This part turns the growth of a ceramic column into 0.33 mm of travel between two opposite mounting faces, without sliding joints, and keeps the column under at least 40 N when nothing loads the faces. From the centre of the part, the column reaches ±9 mm along x, ±3 mm in y and ±1.5 mm in z; it slides in along y, grows 0.022 mm in service and pushes with up to 220 N, while 0.5 mm leads and 0.75 mm solder beads lie on its top and bottom. Each face, square to z, takes two M1.2 x 0.25 screws at x = 0, y = ±1.6 mm, reaching 1.2 to 1.4 mm in, and bears a 7 N push toward the column; the room is 25 mm in x and 10 mm in z at full travel, in clean, dry air, for a billion strokes and 300 parts a year.

Travel of 0.33 mm from 0.022 mm needs a ratio of 15. I use an inward-bowed bridge, so the 7 N push squeezes the column harder.

Each arm's leaf waists are 7.2 mm apart in x and 0.6 mm in z. Seats 17.966 mm apart grip the 18 mm column with about 57 N. This moves each pad out 0.2 mm, leaving a 0.4 mm offset.

The inner leaves are 0.11 mm thick at the waist, because they are short and turn as far as the 0.18 mm outer ones. Concave inside faces thicken them toward R0.25 roots. I estimate a 520 MPa peak, so the material is 17-4PH stainless steel, aged to condition H900 at about 44 HRC; life and hardness are still to be tested. Spring steel 301 will not do: only cold rolling hardens it, in strip far thinner than this 6 mm part.

The profile is constant through 6 mm. A broach cuts the window in a thick ring, the outside is milled, and the leaves are ground thin after ageing. Ageing draws the seats about 0.01 mm closer, so the broach cuts them that much wider. The 1.5 mm pads contain the screws, and 0.3 mm lead-ins on one edge of the seats guide the column.

The model, in build123d:

```python
"""Frame. Two end blocks, four arms and two pads, joined by eight leaves: one profile through the whole plate."""

import math
from build123d import *

STACK_LENGTH = 18
STACK_SIDE = 3
INTERFERENCE = 0.034
LENGTH = 22
WIDTH = 6
HEIGHT = 8
END_X = LENGTH / 2
END_Z = 3.45
END_CHAMFER = 0.1
SEAT_X = (STACK_LENGTH - INTERFERENCE) / 2  # the end blocks are 2 thick
SEAT_Z = STACK_SIDE / 2  # their flanks run down to the stacks' edges
FLANK_ANGLE = 45
SEAT_LEAD_IN = 0.3  # rear edge of both seats
ARM_X0, ARM_X1 = 3.2, 7.6
ARM_Z0, ARM_Z1 = 2.55, 3.75
PAD_X = 1.2
PAD_Z0, PAD_Z1 = 2.5, HEIGHT / 2
INNER_LEAF, INNER_CURVE = 0.11, 10  # thickness at the waist (+-0.005) and radius of the inside face
OUTER_LEAF, OUTER_CURVE = 0.18, 20  # the same for the longer outer leaves
LEAF_OFFSET = 0.6  # the inner waists are cut so much nearer the stacks than the outer ones; 0.4 once preloaded
LEAF_SLANT = 2.5  # the inner leaves lean along their line of pull
LEAF_FILLET, ROOT_RADIUS = 0.25, 0.25  # every root runs into its leaf on a tangent, without step or ridge
THREAD = 1.2
COUNTERSINK = 1.4
HOLE_PITCH = 3.2
HOLES_Y = (-HOLE_PITCH / 2, HOLE_PITCH / 2)
OUTER_X, OUTER_Z = 9.4, END_Z - OUTER_LEAF / 2
INNER_X, INNER_Z = (PAD_X + ARM_X0) / 2, OUTER_Z - LEAF_OFFSET
FLANK_X = SEAT_X + (END_Z - SEAT_Z) / math.tan(math.radians(FLANK_ANGLE))


def inner_leaf(x):
    """A point on the outside face of the inner leaf."""
    return x, INNER_Z + (x - INNER_X) * math.tan(math.radians(LEAF_SLANT)) + INNER_LEAF / 2


OUTSIDE = [(0, PAD_Z1), (PAD_X, PAD_Z1), inner_leaf(PAD_X), inner_leaf(ARM_X0), (ARM_X0, ARM_Z1), (ARM_X1, ARM_Z1),
           (ARM_X1, END_Z), (END_X - END_CHAMFER, END_Z), (END_X, END_Z - END_CHAMFER), (END_X, 0)]


def corners(sketch, *points):
    """The sketch's vertices at those points."""
    return [sketch.vertices().sort_by_distance((x, z, 0))[0] for x, z in points]


def window():
    """The opening through the frame."""
    with BuildSketch() as relief:
        # Under the inner leaf; its fillets run out in pad and arm
        leaf = inner_leaf(ARM_X0), inner_leaf(PAD_X)
        Polygon((PAD_X, 0), (ARM_X0, 0), *leaf, align=None)
        with Locations(Location(inner_leaf(INNER_X), LEAF_SLANT)), Locations((0, -INNER_LEAF - INNER_CURVE)):
            Circle(INNER_CURVE, mode=Mode.INTERSECT)
        fillet(corners(relief, *leaf), LEAF_FILLET)
    with BuildSketch() as pocket:
        # Between arm, outer leaf and flank
        Polygon((ARM_X1, 0), (SEAT_X, 0), (SEAT_X, SEAT_Z), (FLANK_X, END_Z), (ARM_X1, END_Z), align=None)
        with Locations((OUTER_X, END_Z - OUTER_LEAF - OUTER_CURVE)):
            Circle(OUTER_CURVE, mode=Mode.INTERSECT)
        fillet(corners(pocket, (ARM_X1, END_Z)), LEAF_FILLET)
        fillet(corners(pocket, (FLANK_X, END_Z)), ROOT_RADIUS)
    with BuildSketch() as opening:
        # The room for the stacks, under pad and arm
        Polygon((0, 0), (ARM_X1, 0), (ARM_X1, ARM_Z0), (INNER_X, ARM_Z0), (INNER_X, PAD_Z0), (0, PAD_Z0), align=None)
        add([relief.sketch, pocket.sketch])
        mirror(about=Plane.YZ)
        mirror(about=Plane.XZ)
    return opening.sketch


with BuildPart() as frame:
    with BuildSketch(Plane.XZ) as outline:
        Polygon((0, 0), *reversed(OUTSIDE), align=None)
        fillet(corners(outline, inner_leaf(PAD_X), inner_leaf(ARM_X0), (ARM_X1, END_Z)), LEAF_FILLET)
        mirror(about=Plane.YZ)
        mirror(about=Plane.XZ)
    extrude(amount=WIDTH / 2, both=True)
    extrude(Plane.XZ * window(), amount=WIDTH / 2, both=True, mode=Mode.SUBTRACT)
    # Lead-in for the stacks
    with BuildSketch():
        with Locations((-SEAT_X, WIDTH / 2), (SEAT_X, WIDTH / 2)):
            RegularPolygon(SEAT_LEAD_IN, 4)
    extrude(amount=ARM_Z0, both=True, mode=Mode.SUBTRACT)
    # Two tapped holes in each pad
    with Locations(Pos(0, 0, PAD_Z1), Rot(180, 0, 0) * Pos(0, 0, PAD_Z1)), Locations(*[(0, y) for y in HOLES_Y]):
        CounterSinkHole(THREAD / 2, COUNTERSINK / 2, depth=PAD_Z1, counter_sink_angle=90)

result = frame.part
```
